Between a glass-filled nylon propeller and its M4 nut goes a piece that spreads the nut's 1,250 N over the hub. Taking the hub's upper face as zero, the hub is 12.5 mm across, a 5 mm centring seat stands 1 mm above it, full M4 thread runs from 2.6 to 10.5 mm, and the nut is 3.2 mm high and 7 mm across flats. The stack spins at up to 10,000 rpm indoors; the yearly need is 12.

A bare nut would press on the nylon with 1,250 N over 19 mm², or 66 MPa, and would run out of thread before it reached the hub. The washer solves both. Its flat underside covers the whole hub, about 97 mm² after the bore's chamfer, which brings the pressure down to 13 MPa.

It is 4 mm high, so the nut starts 1.4 mm above the beginning of the full thread and leaves 3.3 mm of stud showing. The 5.1 mm bore passes over the centring seat. From an 18 mm rim, 1.4 mm high, the outside tapers to a 9 mm top that carries the nut's corners.

The piece must run true, so cone and bore are turned together from 7075-T6 bar. The parted face follows in a second chucking.

CAD program (FreeCAD, mm):

```python
"""Propeller washer."""

import FreeCAD as App
import Part
from FreeCAD import Vector

LEAD_IN = 0.3
WASHER_D, WASHER_TOP_D, WASHER_H, WASHER_RIM, WASHER_BORE = 18, 9, 4, 1.4, 5.1


def turning(profile):
    """Half section (radius, height) of a round piece, upright for a revolve."""
    points = [Vector(x, 0, z) for x, z in profile]
    return Part.Face(Part.makePolygon(points + points[:1]))


r, bore = WASHER_D / 2, WASHER_BORE / 2
washer = turning([(bore + LEAD_IN, 0), (r, 0), (r, WASHER_RIM), (WASHER_TOP_D / 2, WASHER_H), (bore + LEAD_IN, WASHER_H),
                  (bore, WASHER_H - LEAD_IN), (bore, LEAD_IN)]).revolve(Vector(0, 0, 0), Vector(0, 0, 1), 360)

result = washer
Part.show(result)
```
